Right-hand side of a walk-behind saw's frame, 800 a year. Datum: rear axle centre, x forward, z up, in mm.

- Rear axle: a 24 mm bush at (0, 0), in which the axle rocks. Front axle: 20 mm at (238, −12).
- Three 35 mm cross tubes end here, 116 from the saw's centreline, at (−110, 0), (138, 0) and (−201, 252). An M8 bolt pulls each one in.
- The console is held by M8 bolts at (−302, 416) and (−181, 460).
- A 25 mm handlebar leg, leaning back 20°, has its axis 140 from the centreline and its foot at (−232, 335). An M10 hand screw at (−248, 380) clamps it, and it must not turn.
- A water-valve bracket takes M6 screws at (−159, 173) and (−168, 198).
- The rear wheel's inner face is 136 from the centreline.
- With the blade fully raised, the engine's air cleaner passes close ahead of the upper cross tube's end and reaches 103 from the centreline.
- At full cutting depth, the deck that carries the engine rests on the 49 mm boss round the tube at (138, 0).
- Loads: 125 N fore and aft at the bar, 820 above the foot of the upright, and 1.5 kN of lift from the console, 70 ahead of the upright's line.
- Outdoors, in wet slurry.

Eight fixing points and two axle seats have to keep their places on one L-shaped piece. I sand cast it in A356 and machine the seats, rather than weld up brackets that would pull out of line.

The body is 19 mm thick, with a 6 mm wall and rim and 5 mm ribs running between the bosses. The upright is 50 mm wide. In the worst direction its foot sees 125 N x 820 mm + 1,500 N x 70 mm = 208 Nm. With a section modulus of about 5,500 mm³ and the direct pull, that is about 41 MPa, which is low for A356.

The tubes sit in 35.2 mm sockets, 16 mm deep at the bottom and 11 mm at the top, so they locate the frame before the bolts clamp it. The bolt heads lie in 10 mm recesses, inside the outer face. A groove 5.5 mm deep takes the handlebar leg and stops it from turning. The hollows are drafted 2° and their floors rounded for the mould.

The model, in FreeCAD:

```python
"""Right side. Origin on the rear axle's line at the inner rim, 114 from the saw's centreline; x forward, y down, z towards the centreline.

It is drawn as the left side, with y up, and mirrored at the end.
"""

from math import atan2, cos, degrees, radians, sin, tan
import FreeCAD as App
import Part
from FreeCAD import Vector

REAR_D = 203
FRONT_D = 102
FRONT_X = 238
PITCH = 9.4  # the frame stands nose-down on its small front wheels
FRONT_Z = (FRONT_X * sin(radians(PITCH)) - (REAR_D - FRONT_D) / 2) / cos(radians(PITCH))
AXLE_BORE = 20.25
BUSH_D = 24
LEAN, COLUMN_U, COLUMN_W = 20, -103, 50
SIDE_Y, SIDE_T, SIDE_WALL, RIB = 114, 19, 6, 5
SOCKET_D, SOCKET_FLOOR, SOCKET_BORE, AXLE_BOSS, AXLE_BOSS_D = 49, -2, 35.2, 0.5, 34
SOCKET_H = (9, 14, 14)  # the air cleaner passes the upper one at full lift
CROSS_V = 306
CROSS_X = (-110, 138)
RECESS_D, RECESS_FLOOR, CONSOLE_RECESS_D = 28, -9, 20
CONSOLE_V = 512
CONSOLE_R = 16
CONSOLE_BOLT_U = (-141, -13)
CONSOLE_BOLT_V = 494
BAR_D = 25
BAR_Y = 140
BAR_FOOT_V = 394
KNOB_V = 442
VALVE_U = -108
VALVE_V = 230
VALVE_SCREWS = [(18, -13), (18, 13)]


def turned(x, z, angle):
    return (x * cos(radians(angle)) - z * sin(radians(angle)), x * sin(radians(angle)) + z * cos(radians(angle)))


def col(u, v):
    """Side-view x and z of a point given along the console and up the column."""
    return turned(u, v, LEAN)


SOCKETS = [col(COLUMN_U, CROSS_V), *[(x, 0) for x in CROSS_X]]
AXLES = [(0, 0), (FRONT_X, FRONT_Z)]
CONSOLE_BOLTS = [col(u, CONSOLE_BOLT_V) for u in CONSOLE_BOLT_U]
VALVE_BOLTS = [col(VALVE_U + u, VALVE_V + v) for u, v in VALVE_SCREWS]
KNOB_AT = col(COLUMN_U, KNOB_V)


def outline(*corners):
    """A polygon of (x, y) or (x, y, corner radius)."""
    bends = []
    for i, (x, y, *rounding) in enumerate(corners):
        corner = Vector(x, y, 0)
        back = (Vector(*corners[i - 1][:2]) - corner).normalize()
        ahead = (Vector(*corners[(i + 1) % len(corners)][:2]) - corner).normalize()
        half = back.getAngle(ahead) / 2
        radius = rounding[0] if rounding else 0
        start = corner + back * (radius / tan(half))
        middle = corner + (back + ahead).normalize() * (radius / sin(half) - radius)
        end = corner + ahead * (radius / tan(half))
        bends.append((radius, start, middle, end))
    edges = []
    for i, (radius, start, middle, end) in enumerate(bends):
        edges.append(Part.makeLine(bends[i - 1][3], start))
        if radius:
            edges.append(Part.Arc(start, middle, end).toShape())
    return Part.Face(Part.Wire(edges))


def spun(*corners):
    """A solid of revolution about z, from (radius, z) corners."""
    profile = outline(*corners)
    profile.rotate(Vector(0, 0, 0), Vector(1, 0, 0), 90)
    return profile.revolve(Vector(0, 0, 0), Vector(0, 0, 1), 360)


def drafted(face, height, taper):
    """A body on a flat face with a smooth outline, narrowing towards its far end."""
    inset = abs(height) * tan(radians(taper))
    rise = Vector(0, 0, height)
    faces = [face, face.makeOffset2D(-inset).translated(rise)]
    for edge in face.OuterWire.Edges:
        first, last = edge.ParameterRange
        halfway = (first + last) / 2
        # crossed with the edge's tangent, this gives the step into the face
        turn = Vector(0, 0, inset)
        probe = edge.valueAt(halfway) + turn.cross(edge.tangentAt(halfway))
        if face.distToShape(Part.Vertex(probe))[0] > inset / 2:
            turn = turn * -1
        start, end = edge.valueAt(first), edge.valueAt(last)
        far_start = start + turn.cross(edge.tangentAt(first)) + rise
        far_end = end + turn.cross(edge.tangentAt(last)) + rise
        if isinstance(edge.Curve, Part.Circle):
            slope = Part.makeLine(start, far_start)
            faces.append(slope.revolve(edge.Curve.Center, edge.Curve.Axis, degrees(last - first)))
        else:
            faces.append(Part.Face(Part.makePolygon([start, end, far_end, far_start, start])))
    skin = Part.Compound(faces)
    skin.sewShape()
    shell = skin.Shells[0]
    # a negative volume means that the faces look inwards
    if shell.Volume < 0:
        shell.reverse()
    return Part.Solid(shell)


def slab(face, depth, taper, edge):
    """A drafted body below z = 0, with its far edges rounded."""
    body = drafted(face, -depth, taper)
    floor = min(body.Faces, key=lambda f: f.CenterOfMass.z)
    return body.makeFillet(edge, floor.Edges)


GROOVE = App.Placement(
    Vector(*col(COLUMN_U, BAR_FOOT_V + 2), SIDE_Y - BAR_Y),
    App.Rotation(Vector(0, 0, 1), LEAN) * App.Rotation(Vector(1, 0, 0), -90),
)  # axis of a handlebar leg


def side_outline():
    half, rear, front = COLUMN_W / 2, COLUMN_U - COLUMN_W / 2, COLUMN_U + COLUMN_W / 2
    dip = degrees(atan2(FRONT_Z, FRONT_X - CROSS_X[1]))
    toe = [Vector(*AXLES[1]) + Vector(*turned(half, s * half, dip)) for s in (1, -1)]
    heel = (rear + half * sin(radians(LEAN))) / cos(radians(LEAN))
    return outline((*col(-165, CONSOLE_V), CONSOLE_R), (*col(40, CONSOLE_V), CONSOLE_R), (*col(front, 420), 25), (*col(front, 180), 50),
                   (49, half, 50), (CROSS_X[1] + 6, half, 60), (toe[0].x, toe[0].y, half - 1), (toe[1].x, toe[1].y, half - 1),
                   (CROSS_X[1], -half, 60), (heel, -half, half), (*col(rear, 412), 40))


def side_pockets():
    """The hollows between the rim, ribs and bosses of a side casting."""
    ribs = [(KNOB_AT, SOCKETS[0]), (KNOB_AT, CONSOLE_BOLTS[1]), (col(-62, 505), col(-62, 440)), (SOCKETS[1], (-45, 85))]
    # a layer 1 mm thick, so that volumes are areas
    down = Vector(0, 0, -1)
    layer = side_outline().makeOffset2D(-SIDE_WALL).extrude(down)
    solid_parts = []
    for places, d in ((SOCKETS, SOCKET_D + 2), (AXLES, 44), (CONSOLE_BOLTS, 30), ([KNOB_AT], 28), (VALVE_BOLTS, 16)):
        for place in places:
            solid_parts.append(Part.makeCylinder(d / 2, 1, Vector(*place, -1)))
    for a, b in ribs:
        a, b = Vector(*a), Vector(*b)
        along = (b - a).normalize() * (RIB / 2)
        across = Vector(-along.y, along.x, 0)
        rib = Part.Wire([
            Part.makeLine(a + across, b + across),
            Part.Arc(b + across, b + along, b - across).toShape(),
            Part.makeLine(b - across, a - across),
            Part.Arc(a - across, a - along, a + across).toShape(),
        ])
        solid_parts.append(Part.Face(rib).extrude(down))
    layer = layer.cut(solid_parts).removeSplitter()
    pockets = []
    for hollow in layer.Solids:
        if hollow.Volume > 150:
            top = max(hollow.Faces, key=lambda f: f.CenterOfMass.z)
            for pocket in top.makeOffset2D(-3.5).makeOffset2D(3.5).Faces:
                pockets.append(slab(pocket, SIDE_T - SIDE_WALL, 2, 2))
    # metal behind the handlebar groove
    metal = Part.makeCylinder(BAR_D / 2 + 5.5, 150, Vector(0, 0, -16))
    metal.Placement = GROOVE * metal.Placement
    return [pocket.cut(metal) for pocket in pockets]


def side_recesses():
    """The cores that form the bolt recesses, with their prints beyond the outer face."""
    cores = []
    for places, d in ((SOCKETS, RECESS_D), (CONSOLE_BOLTS, CONSOLE_RECESS_D)):
        core = spun((0, RECESS_FLOOR), (d / 2, RECESS_FLOOR, 2), (d / 2 + 0.4, -SIDE_T), (d / 2 - 0.4, -SIDE_T - 15), (0, -SIDE_T - 15))
        for place in places:
            cores.append(core.translated(Vector(*place, 0)))
    return cores


def side_blank():
    """The left side as cast: inner rim at z = 0, outer face below it, parted at the floor of its pockets."""
    part = (
        drafted(side_outline(), SIDE_T - SIDE_WALL, 1)
        .fuse(slab(side_outline(), SIDE_WALL, 1, 3))
        .translated(Vector(0, 0, SIDE_WALL - SIDE_T))
        .cut(side_pockets())
    )
    bosses = []
    for place, d, height in (*[(p, SOCKET_D, h) for p, h in zip(SOCKETS, SOCKET_H)], *[(p, AXLE_BOSS_D, AXLE_BOSS) for p in AXLES]):
        bosses.append(Part.makeCone(d / 2, d / 2 - height * tan(radians(1.5)), height, Vector(*place, 0)))
    part = part.fuse(bosses)
    groove = spun((0, -12), (BAR_D / 2, -10), (BAR_D / 2, 140), (0, 140))
    groove.Placement = GROOVE * groove.Placement
    return part.cut(groove).cut(side_recesses())


def drills(places, d, floor=-SIDE_T - 1):
    """Cylinders from the floor to above the highest boss."""
    return [Part.makeCylinder(d / 2, max(SOCKET_H) + 1 - floor, Vector(*place, floor)) for place in places]


def make_left_side():
    return (
        side_blank()
        .cut(drills(SOCKETS, SOCKET_BORE, SOCKET_FLOOR))
        .cut(
            drills(SOCKETS + CONSOLE_BOLTS, 9)
            + drills(AXLES[:1], BUSH_D)
            + drills(AXLES[1:], AXLE_BORE)
            + drills([KNOB_AT], 10)
            + drills(VALVE_BOLTS, 6, -15)
        )
        .removeSplitter()
    )


result = make_left_side().mirror(Vector(0, 0, 0), Vector(0, 1, 0))
Part.show(result)
```
